- Seals the rear cover of a robot's elbow, behind which a belt and connectors lie. The cover comes off for belt changes.
- Datum: the elbow's axis; y across, z up, in mm.
- Cover outline, by its corners (y, z), all rounded to 12 mm: (−66, 197.5), (−66, 112), (−46, 57), (131, 60), (131, 188.5), (66, 197.5).
- Six M4 screws pass at (−61, 150), (−30, 62), (60, 63.5), (126, 115), (60, 192.5) and (−30, 192.5).
- The housing's land is 9 mm wide. The cover's rim is 5.5 mm wide, with 20 mm bosses round the screws. Both are machined aluminium.
- Dust and spatter outside, traces of grease inside; IP54.
- 300 a year.

Both faces are flat and stiff, and the screws are at most about 100 mm apart, so a flat rubber ring is enough. NBR stands the grease. It is 1 mm thick and is squeezed to about 0.8 mm.

The outside follows the cover. The inside is free. The screws stand only about 5 mm from the edge, so a ring as narrow as the cover's rim would be cut open at every hole. I make it 10 mm wide, which leaves at least 2.6 mm of rubber on either side of a hole. It then reaches past the housing's land, by about 1 mm at the sides and up to 2.5 mm at the top, where the housing's edge stands up to 1.5 mm outside the cover's. It does no harm there.

The holes are 4.2 mm, close round the M4 screws, so that these hold the limp ring in place while the cover goes on.

Laser cutting follows the odd outline straight from the drawing. At 300 a year a punching die isn't worth its price.

The model, in CadQuery:

```python
"""Elbow gasket. x is the elbow's y; y points down, so it is minus the elbow's z. The ring lies on z = 0."""

import cadquery as cq

GASKET_T = 1
GASKET_HOLE = 4.2
ELBOW_SIDE = 66
ELBOW_TOP = 199
BULGE_Y = 131
BULGE_Z = 190
ELBOW_COVER_SPOTS = [(-61, -150), (-30, -62), (60, -63.5), (126, -115), (60, -192.5), (-30, -192.5)]


def cover_plate(inset, radius):
    """A plate with the rear cover's outline at its joint face."""
    rows = [(-ELBOW_SIDE, ELBOW_TOP - 1.5), (-ELBOW_SIDE, 112), (-46, 57), (BULGE_Y, 60), (BULGE_Y, BULGE_Z - 1.5), (ELBOW_SIDE, ELBOW_TOP - 1.5)]
    outline = cq.Workplane("XY").polyline([(y, -z) for y, z in rows[::-1]]).close()
    if inset:
        outline = outline.offset2D(-inset, "intersection")
    return outline.extrude(GASKET_T).edges("|Z").fillet(radius)


shape = cover_plate(0, 12)
opening = cover_plate(10, 6)
holes = cq.Workplane("XY").pushPoints(ELBOW_COVER_SPOTS).circle(GASKET_HOLE / 2).extrude(GASKET_T)

result = shape.cut(opening).cut(holes)
```
